Three of these tie together the triangular frame under the simulator's car, so 30 a year. One shape must serve all three corners.

Datum: the platform's centre, with y pointing out through the corner.

- Below, a joint block for two legs, centred at y 1,001: four M16 bolts at x ±20 and ±30 from that centre in y, and two 10 mm dowels at ±49 in y.
- Also below, two beams, 80 mm wide, are welded on. Their centre lines lie 660 mm from the platform's centre, square to directions 60° either side of y, and end at (±257, 876).
- On top, a 100 mm wide bearer for the car is welded on. It crosses at different angles on different corners.

The two legs together push up or pull down with 29 kN at peak. If both hit their lower end stops, they push with 54 kN for a moment. They lean outward, so their force meets the plate as far out as y 1,023.

A flat plate lets beams, block and bearer meet without any fitted joints, and its plain top takes the bearer at whatever angle it arrives. It is laser-cut from 20 mm S355.

The outline is a trapezoid, 430 mm wide at y 1,065 and 851 mm at y 700. Its slanted sides run parallel to the beams and stand 19 mm outside them, which gives the weld a ledge. Each beam lies under the plate for about 200 mm.

The legs' force acts up to 168 mm outside the beam ends' inner corners, where the plate is 670 mm wide: 29,000 × 168 / (670 × 20² / 6) = 109 MPa. At the end stops it is 203 MPa, under 60 % of the steel's yield.

The bolt holes are 17.5 mm. One dowel hole is reamed to 10 mm and locates the block. The other is 10.2 mm and only keeps it from turning, so small errors of pitch don't jam the dowels.

The part in CadQuery (millimetres):

```python
"""Corner plate."""

import math
import cadquery as cq

CLEAR = {3: 3.4, 4: 4.5, 5: 5.5, 6: 6.6, 8: 9, 10: 11, 12: 13.5, 16: 17.5, 20: 22}  # ISO 273 medium
DOWEL_ROOMS = (0, 0.2)  # of two dowels one locates; the other only clocks, in a wider hole


def sin(degrees):
    return math.sin(math.radians(degrees))


def cos(degrees):
    return math.cos(math.radians(degrees))


def tan(degrees):
    return math.tan(math.radians(degrees))


def corners(x, y):
    return [(x, y), (-x, y), (-x, -y), (x, -y)]


LOWER_R = 1165
LOWER_GAP = 120
UPPER_R, UPPER_GAP = 985, 140
SEAT_RISE = 55  # the legs' slope at mid-stroke, where the joints stand straight
LEG_PLAN = cq.Vector(
    UPPER_R * cos(60) + UPPER_GAP * sin(60) - LOWER_R,
    UPPER_R * sin(60) - UPPER_GAP * cos(60) - LOWER_GAP,
)
LOWER_SPLAY = math.degrees(math.atan2(-LEG_PLAN.x, LEG_PLAN.y))  # a leg's run in plan, inward from its pair's line
UPPER_SPLAY = 60 - LOWER_SPLAY
FORK_REACH = 80
BLOCK_BOLTS, BLOCK_DOWELS = corners(20, 30), [(0, 49), (0, -49)]  # four M16, two 10 mm dowels
BLOCK_SHIFT = FORK_REACH * cos(SEAT_RISE) * sin(UPPER_SPLAY)


def shifted(at, spots):
    return [(at[0] + x, at[1] + y) for x, y in spots]


CORNER_T, CORNER_OUT, CORNER_IN, CORNER_HALF = 20, 1065, 700, 215
CORNER_OUTLINE = [(CORNER_HALF, CORNER_OUT), (-CORNER_HALF, CORNER_OUT)] + [
    (side * (CORNER_HALF + (CORNER_OUT - CORNER_IN) * tan(30)), CORNER_IN) for side in (-1, 1)
]
CORNER_BOLTS, CORNER_DOWELS = (shifted((0, UPPER_R + BLOCK_SHIFT), spots) for spots in (BLOCK_BOLTS, BLOCK_DOWELS))

plate = (
    cq.Workplane("XY")
    .polyline(CORNER_OUTLINE)
    .close()
    .extrude(CORNER_T)
    .pushPoints(CORNER_BOLTS)
    .circle(CLEAR[16] / 2)
    .cutThruAll()
)
for spot, room in zip(CORNER_DOWELS, DOWEL_ROOMS):
    plate = plate.pushPoints([spot]).circle((10 + room) / 2).cutThruAll()

result = plate
```
